We need the side member that hangs a cart tug's drive axle under its deck, one each side, 300 a year. Measure y rearward from the steering axis and z up from the floor.

It meets the deck's underside at z 335, the battery well's rear wall at y 254 (the well's floor is at z 245) and the rear plate at y 707, whose lower edge is at z 110. The axle tube, 38 mm across, crosses at y 543, z 152. It comes up from below and moves about 2 mm in rubber. A saddle on the inner face takes the rubber at z 180.

A belly guard lies at z 70 from y 361 to 670. Its front rises from y 361, leaning 19° forward, and takes M6 bolts at (370, 143) and (350, 200). Add an M6 earth point at (655, 280) and 16 mm grommets at (610, 260) and (276, 300). Each side carries half of 133 kg and half of a 260 N·m axle reaction.

The axle has to go in from below, so this is a plate with an open slot. The slot is 44 mm wide and ends at z 174, which leaves 3 mm round the 38 mm tube for its movement. Its upper corners have a 20 mm radius, so no sharp notch sits under the load.

I use 10 mm S235, laser-cut flat. Above the slot 161 mm of depth remains, so bending stress is small. The thickness mainly gives the M6 threads 10 mm of length and the saddle a solid face to be welded to.

The top, front and rear edges butt against deck, well and rear plate for welding. The leaning front edge stays 3.5 mm behind the guard's inner face to clear its folded corner. The foot is flat at z 70 for the guard, then rises to z 120 at the rear plate. The two 16 mm cable holes sit well above the slot. Both sides use the same blank.

The part in CadQuery (millimetres):

```python
"""Rail. One of two plates that carry the transaxle; it is slotted from below for the axle tube."""

import math
import cadquery as cq

EDGE_BREAK = 0.3
DECK_Z = 335
REAR = 707
REAR_FOOT = 110
WELL_REAR = 254
WELL_Z = 245
RAIL_T = 10
RAIL_FOOT = 70
GUARD_T = 3
GUARD_TOE = 361
GUARD_HEEL = 670
GUARD_LEAN = 19
GUARD_BOLT_Z = (143, 200)
GUARD_BOLT_BACK = 34
RAIL_CABLE_HOLE = (610, 260, 16)  # y, z, diameter
SCANNER_WAY = (276, 300)  # y, z of the second cable hole, which has the same diameter
AXLE_Y = 543
REAR_R = 152
RAIL_EARTH = (655, 280)


def tan(a):
    return math.tan(math.radians(a))


def holes(points, d, depth):
    """Round cutters at (y, z) points, along +x."""
    return cq.Workplane("YZ").pushPoints(points).circle(d / 2).extrude(depth)


def guard_y(z):
    """The inner face of the guard's leaning front."""
    return GUARD_TOE - (z - RAIL_FOOT) * tan(GUARD_LEAN)


slot, back = 22, GUARD_T + 0.5

# A third number rounds that corner
outline = [
    (WELL_REAR, DECK_Z),
    (WELL_REAR, WELL_Z),
    (guard_y(WELL_Z) + back, WELL_Z, 10),
    (GUARD_TOE + back, RAIL_FOOT, 4),
    (AXLE_Y - slot, RAIL_FOOT),
    (AXLE_Y - slot, REAR_R + slot, slot - 2),
    (AXLE_Y + slot, REAR_R + slot, slot - 2),
    (AXLE_Y + slot, RAIL_FOOT),
    (GUARD_HEEL, RAIL_FOOT),
    (REAR, REAR_FOOT + 10),
    (REAR, DECK_Z),
]

rail = cq.Workplane("YZ").polyline([p[:2] for p in outline]).close().extrude(RAIL_T)
for y, z, r in (p for p in outline if len(p) == 3):
    rail = rail.edges(cq.selectors.NearestToPointSelector((RAIL_T / 2, y, z))).fillet(r)

# The outline is broken on both faces; the holes stay sharp
rail = rail.faces("|X").edges().chamfer(EDGE_BREAK)

rail = rail.cut(holes([(guard_y(z) + GUARD_BOLT_BACK, z) for z in GUARD_BOLT_Z] + [RAIL_EARTH], 6, RAIL_T))
rail = rail.cut(holes([RAIL_CABLE_HOLE[:2], SCANNER_WAY], RAIL_CABLE_HOLE[2], RAIL_T))

result = rail
```
